Each wheel limb of the rover swings on a 20 mm knuckle pin, held in two cheeks. Something has to close both ends of the pin's bore and stop the pin from creeping out.

From the cheek's outer face, the pin's end lies 0.1 mm below. The pin has an M10 thread in its end, 23 mm deep. The cheek is flat for 27 mm round the axis, and beyond that lies an edge or a pocket wall. Allow for 1 kN along the pin. Suit gloves will touch the part, and it comes off whenever a wheel unit is changed. With two ends on each of four limbs and two vehicles, we need 16 a year.

A plain disc does this: turned from 6061 bar, drilled and parted off.

It is 42 mm across, so it overlaps the 20 mm bore by 11 mm all round and stays 6 mm inside the flat. An 11 mm hole clears one M10 screw into the pin. Because the pin ends 0.1 mm short, the disc seats on the cheek and not on the pin.

At 5 mm thick, 1 kN shears the disc round the bore's edge over 314 mm², which is 3 MPa. A 20 mm screw still gets 15 mm of thread in the pin.

The outer edge has a 1 mm chamfer for the gloves. Both ends of the pin take the same part.

CAD program (OpenSCAD, mm):

```openscad
// Pin cap.

$fn = 96;

CLEAR = 11;     // M10 clearance diameter
LEAD_IN = 0.5;
diameter = 42;
height = 5;
chamfer = 1;    // top outer edge

module cap() {
    bore_r = CLEAR / 2;
    r = diameter / 2;

    rotate_extrude()
        polygon([
            [bore_r + LEAD_IN, 0],
            [r - LEAD_IN, 0],
            [r, LEAD_IN],
            [r, height - chamfer],
            [r - chamfer, height],
            [bore_r + LEAD_IN, height],
            [bore_r, height - LEAD_IN],
            [bore_r, LEAD_IN]
        ]);
}

cap();
```
